A circuit breaker is drawn out of its cradle on two rails. Design the bar under each rail. Sizes in mm: depth from the wall's front edge, height from the floor, distance from the wall's inner face.

- Rail: 6 thick, 5.3 to 11.3 from the wall, lower edge at height 133. It slides 205 and needs guiding on both faces.
- Load: 20 kg a side, 145 ahead of the wall, with 77 of rail still inside: 196 N x (145 + 77) / 77 = 565 N on the bar's front end.
- Wall: M6 clearance holes at height 121, depths 10, 48, 138, 228 and 266.
- A lifting rod, 16 x 2.5, runs upright 0.2 from the wall at depth 29.
- A latch plate lies 14.1 from the wall. Its M5 pivot screw is at depth 55, height 127; its 3 mm posts are at 69, 114.5 and 79.3, 130.4.
- Room: heights 102 to 142, depths 0 to 279.
- 6,000 a year, half for each wall.

One bar does three jobs: it guides the rail, lets the lifting rod pass and carries the latch. That calls for solid metal with cuts on several faces, so it is milled from S235 and zinc plated. Mild steel is enough: even if only 10 mm of the rail's edge bears, 565 N / (6 x 10) is 9 MPa.

- **Groove:** 6.4 wide and 3 deep, which leaves the rail 0.2 on each side.
- **Thickness:** 14, so the latch swings 0.1 clear of the inner face.
- **Rod's passage:** 2.9 deep in the back, 16.4 wide. A wall of 2.2 remains between it and the groove.
- **Fixing:** five M6 threads take screws from outside the wall, so no head stands in the way of rail or latch.

The passages and latch holes are repeated at the other end. Turned end for end, the same bar fits the opposite wall, and there is only one part to make and stock.

The part in CadQuery (millimetres):

```python
"""Lower slide bar."""

from math import cos, radians, sin
import cadquery as cq


def polar(radius, angle):
    return cq.Vector(radius * cos(radians(angle)), radius * sin(radians(angle)))


SIDES = (1, -1)
PLAY = 0.2
POST_D = 3
RETURN_SPRING = dict(wire=0.6, outer=6, coils=16.25, free=21.5, fitted=26.3)
SHEET = 3
CRADLE_HALF = 217.5
WALL_X = CRADLE_HALF - SHEET
CRADLE_FRONT = 45
BAR_T, BAR_LONG = 14, 276
BAR_MID = CRADLE_FRONT + BAR_LONG / 2
LOWER_BAR = (110, 136)
GROOVE = 3
BAR_SCREW_Y, BAR_SCREW_Z = (-128, -90, 0, 90, 128), (121, 178)
RAIL_X = 203.2
RAIL_T = 6
LATCH_AT, LATCH_EAR, LATCH_PULL, LATCH_REST = cq.Vector(100, 127), cq.Vector(1, 11), -18, cq.Vector(14, -12.5)
LATCH_RELIEF = 5.6
ROD_Y = 74
ROD_WIDE = 16
ROD_T = 2.5


def spring_post(ear, pull):
    """Where the post stands whose return spring pulls an ear that way."""
    return ear + polar(RETURN_SPRING["fitted"] - (RETURN_SPRING["wire"] + POST_D) / 2, pull)


def block(xs, ys, zs):
    """A box between two limits along each axis."""
    (x0, x1), (y0, y1), (z0, z1) = xs, ys, zs
    return cq.Workplane("XY", origin=(x0, y0, z0)).box(x1 - x0, y1 - y0, z1 - z0, centered=False)


def about(middle, half):
    return middle - half, middle + half


def drill(d, points, x=0, depth=-BAR_T):
    """Holes along x at points (y, z), starting from the plane at x."""
    return cq.Workplane("YZ", origin=(x, 0, 0)).pushPoints(points).circle(d / 2).extrude(depth)


def slide_bar(heights, groove, screw_z):
    """A bar along y about its middle, its back on x = 0; both ends are alike, so it serves either wall."""
    body = block((-BAR_T, 0), about(0, BAR_LONG / 2), heights)
    body = body.cut(block(about(RAIL_X + RAIL_T / 2 - WALL_X, RAIL_T / 2 + PLAY), about(0, BAR_LONG), groove))
    for s in SIDES:
        body = body.cut(block((-ROD_T - 2 * PLAY, 0), about(s * (BAR_MID - ROD_Y), ROD_WIDE / 2 + PLAY), heights))
    return body.cut(drill(6, [(y, screw_z) for y in BAR_SCREW_Y]))


bar = slide_bar(LOWER_BAR, (LOWER_BAR[1] - GROOVE, LOWER_BAR[1]), BAR_SCREW_Z[0])
for s in SIDES:
    bar = bar.cut(block((-BAR_T, 0), about(s * BAR_LONG / 2, 1), (113.5, 115)))
    for d, at in ((5, LATCH_AT), (POST_D, LATCH_AT + LATCH_REST), (POST_D, spring_post(LATCH_AT + LATCH_EAR, LATCH_PULL))):
        bar = bar.cut(drill(d, [(s * (at.x - BAR_MID), at.y)]))
    # clears the run-out of the latch's screw
    bar = bar.cut(drill(LATCH_RELIEF, [(s * (LATCH_AT.x - BAR_MID), LATCH_AT.y)], x=-BAR_T, depth=2))

result = bar
```
